- Closes the back of a 400 V plug's contact carrier, traps its pins and insulates their terminals from each other.
- Datum: the carrier's rear face, flush with the end of a housing spigot 84 mm outside; heights run towards the cable, angles from the earth pin.
- Five terminals, 20 mm across, on a 42.5 mm circle at 72°, end at height 30 mm. Their M10 screws come from outside at heights 9 and 21.5 mm. Core bores have 13.4 mm mouths, centred on radius 19.25 mm.
- Central pilot terminal: 8 mm across, ends at 44 mm; M3 screw at 39.5 mm, facing away from the earth.
- Screws: 4.2 mm on radius 32 mm at ±36° and 180°; 2.9 mm on radius 39 mm at ±108°.
- Plugging pushes each power terminal back with 80 N. Housing ribs stand at height 3.3 mm, outside radius 39.4 mm.
- Surrounding bore: 84.3 mm.
- Volume: 20,000 a year.

Five terminals only 25 mm apart each need their own wall, yet their screws must stay within reach. The cover is a 3 mm plate with five hoods, moulded in PA6-GF30 V0 for stiffness and flame resistance.

Each hood's pocket is 30.3 mm deep, 0.3 mm more than the terminal, and ends in a 2.5 mm cap. The terminal's end bears on it over some 140 mm², so 80 N gives 0.6 MPa. The plate's edge reaches over the ribs, which take the total.

The screw windows narrow from 14.7 mm at the plate to 11 mm near the cap. Their sides slope 3.5°, so steel closes on steel and the mould needs no slides.

Core entries are 12.8 mm wide with a funnel outside. That is less than the terminal's mouth, so strands do not catch on its edge. The pilot's tower rises to 46 mm, above the hoods, where a notch leaves its screw free.

The part in CadQuery (millimetres):

```python
"""Terminal cover. Traps the pins and hoods each terminal; the pilot's terminal stands in a tower above them"""

from math import cos, radians, sin, tan
import cadquery as cq

TAPER = 0.6  # degrees of draft
SHUT_OFF = tan(radians(3.5))  # where steel closes on steel
PLAY = 0.3  # between mouldings
PIN_CIRCLE_R = 21.25
KEY_ANGLE = 90
POLES = [KEY_ANGLE + 72 * k for k in range(5)]  # earth first
SPIGOT_R = 42
FIXING_R = 39
FIXINGS = (198, 342)
FIXING_D = 2.9
BARREL_D, BARREL_L = 20, 44
CORE_OFFSET = 2
CORE_MOUTH = 13.4
CLAMP_D = 10
PILOT_STEM_D = 8
PILOT_BACK = 58
PILOT_CLAMP_Z = 53.5
PLATE, SLEEVE = 3, 2
CARRIER_L = 17
COVER_SCREW_R = 32
COVER_SCREWS = (54, 126, 270)
COVER_SCREW_D = 4.2
WINDOW_W = CLAMP_D + 1
HOOD_BORE_R = BARREL_D / 2 + 0.45
HOOD_R = BARREL_D / 2 + 1.9
POCKET_L = BARREL_L - (CARRIER_L - PLATE) + PLAY


def spots(radius, angles):
    """Places on a circle"""
    return [(radius * cos(radians(angle)), radius * sin(radians(angle))) for angle in angles]


def screw_windows():
    """The way of the terminal screws through the five hoods"""
    top, wall = WINDOW_W / 2, PIN_CIRCLE_R + HOOD_R
    foot = top + POCKET_L * SHUT_OFF
    window = (
        cq.Workplane("YZ", origin=(PIN_CIRCLE_R, 0, 0))
        .polyline([(-foot, 0), (foot, 0), (top, POCKET_L - 1), (-top, POCKET_L - 1)])
        .close()
        .extrude(BARREL_D)
        .edges("|X and >Z")
        .fillet(2)
    )
    windows = cq.Workplane("XY")
    for angle in POLES:
        windows = windows.union(window.rotate((0, 0, 0), (0, 0, 1), angle))
    limit = (
        cq.Workplane("XZ")
        .polyline([(0, 0), (wall + POCKET_L * SHUT_OFF, 0), (wall, POCKET_L), (0, POCKET_L)])
        .close()
        .revolve(360, (0, 0, 0), (0, 1, 0))
    )
    return windows.intersect(limit)


tower, pilot_screw = (z - (CARRIER_L - PLATE) for z in (PILOT_BACK + 2, PILOT_CLAMP_Z))

plate_outline = (
    cq.Sketch()
    .circle(SPIGOT_R - 0.1)
    .push([(SPIGOT_R, 0)])  # flat for the gate
    .rect(2, SPIGOT_R, mode="s")
)
plate = cq.Workplane("XY").placeSketch(plate_outline).extrude(PLATE, taper=1)

hoods = (
    cq.Workplane("XY", origin=(0, 0, PLATE))
    .polarArray(PIN_CIRCLE_R, KEY_ANGLE, 360, len(POLES))
    .circle(HOOD_R)
    .extrude(POCKET_L + 2.5 - PLATE, taper=TAPER)
    .faces(">Z")
    .edges()
    .fillet(1.5)
)
pilot_tower = (
    cq.Workplane("XY", origin=(0, 0, PLATE))
    .circle(PILOT_STEM_D / 2 + 0.8 + SLEEVE)
    .extrude(tower - PLATE, taper=TAPER)
)

# The edges at which the hoods and the tower stand on the plate
reach = PIN_CIRCLE_R + HOOD_R + 1
roots = cq.selectors.BoxSelector(
    (-reach, -reach, PLATE - 0.1), (reach, reach, PLATE + 0.1), boundingbox=True
)
cover = plate.union(hoods).union(pilot_tower).edges(roots).fillet(0.3)

# Pockets, screw windows and entries for the cores
pockets = (
    cq.Workplane("XY")
    .polarArray(PIN_CIRCLE_R, KEY_ANGLE, 360, len(POLES))
    .circle(HOOD_BORE_R)
    .extrude(POCKET_L, taper=TAPER)
)
cover = (
    cover.cut(pockets)
    .cut(screw_windows())
    .copyWorkplane(cq.Workplane("XY", origin=(0, 0, POCKET_L + 2.5)))
    .polarArray(PIN_CIRCLE_R - CORE_OFFSET, KEY_ANGLE, 360, len(POLES))
    .cskHole(CORE_MOUTH - 2 * PLAY, CORE_MOUTH + 1.6, 82, depth=3)
)

# The tower's bore, and a notch for the pilot's screw
bore = (
    cq.Workplane("XY", origin=(0, 0, tower))
    .workplane(invert=True)
    .circle(PILOT_STEM_D / 2 + 0.7)
    .extrude(tower, taper=TAPER)
)
notch = (
    cq.Workplane("XZ")
    .polyline([(-3.2, pilot_screw - 3.4), (3.2, pilot_screw - 3.4), (3.4, tower), (-3.4, tower)])
    .close()
    .extrude(PILOT_STEM_D)
    .edges("|Y and <Z")
    .fillet(2)
)
cover = cover.cut(bore).cut(notch)

cover_screws = (
    cq.Workplane("XY")
    .pushPoints(spots(COVER_SCREW_R, COVER_SCREWS))
    .circle(COVER_SCREW_D / 2 + PLAY)
    .extrude(PLATE)
)
fixings = (
    cq.Workplane("XY")
    .pushPoints(spots(FIXING_R, FIXINGS))
    .circle(FIXING_D / 2 + PLAY)
    .extrude(PLATE)
)
result = cover.cut(cover_screws).cut(fixings)
```
